- Guides the ferrule of an FC plug in front of a photodiode with a 1 mm detector, and stops it at the right depth.
- Datum: the flat ring that it stands on, z = 0, 5.9 to 7.35 mm across; the diode's window lies at z = -0.2 mm.
- Carrier: a brass adapter with an 8 H6 seat, whose shoulder bears on the sleeve at z = 1.8 mm. The two come off together for cleaning and stay together.
- Above the shoulder, a 6.1 mm bore leaves room for the plug's front; the adapter ends at z = 7.8 mm.
- Ferrule: 2.499 mm, pushed with up to 50 N. Its end stops within 1.5 mm of the diode's window; the fibre at its centre touches nothing.
- Thousands of matings, wiped with alcohol.
- 20,000 a year, plus spares.

Wear and alcohol point to stainless steel; grade 303 turns and reams well. A split ceramic sleeve would centre better, but the detector is 1 mm wide and a few micrometres of play don't matter.

The foot is 8.02 mm h6, a light press in the 8 H6 seat. The bore is reamed to 2.508 ±0.002 mm. I estimate that pressing closes it by 0.005 mm at most, which still leaves the ferrule free. Foot and bore are cut in one chucking, so they run true.

The ferrule stops on a floor 0.4 mm thick, 0.6 mm from the diode's window. A 1.2 mm hole in the floor lets the light out and keeps the fibre clear. Under 50 N the floor sees 50 / (π x 2.508 x 0.4) = 16 MPa in shear.

The tube is 4.3 mm across and ends at z = 6.1 mm, inside the adapter's rim. A chamfer leads the ferrule in.

The part in FreeCAD (millimetres):

```python
"""Ferrule sleeve. It guides the ferrule, which stops on its floor. The adapter carries it and clamps its foot on the flat ring at z = 0."""

import FreeCAD as App
import Part
from FreeCAD import Vector

FERRULE_BORE = 2.508
TUBE_D = 4.3
TUBE_L = 5.7
LEAD_IN = 0.3
SEAT_D = 8
SLEEVE_D, SLEEVE_T, STOP_T, STOP_HOLE = SEAT_D + 0.02, 1.8, 0.4, 1.2  # the ferrule sleeve's foot and floor; pressing it in closes the bore a little


def turned(profile):
    points = [Vector(d / 2, 0, z) for d, z in profile]
    face = Part.Face(Part.makePolygon(points + points[:1]))
    return face.revolve(Vector(0, 0, 0), Vector(0, 0, 1), 360)


top = STOP_T + TUBE_L

result = turned([
    (STOP_HOLE, 0), (SLEEVE_D, 0), (SLEEVE_D, SLEEVE_T - LEAD_IN), (SLEEVE_D - 2 * LEAD_IN, SLEEVE_T), (TUBE_D, SLEEVE_T), (TUBE_D, top - 0.2), (TUBE_D - 0.4, top),
    (FERRULE_BORE + 2 * LEAD_IN, top), (FERRULE_BORE, top - LEAD_IN), (FERRULE_BORE, STOP_T), (STOP_HOLE, STOP_T)])
Part.show(result)
```
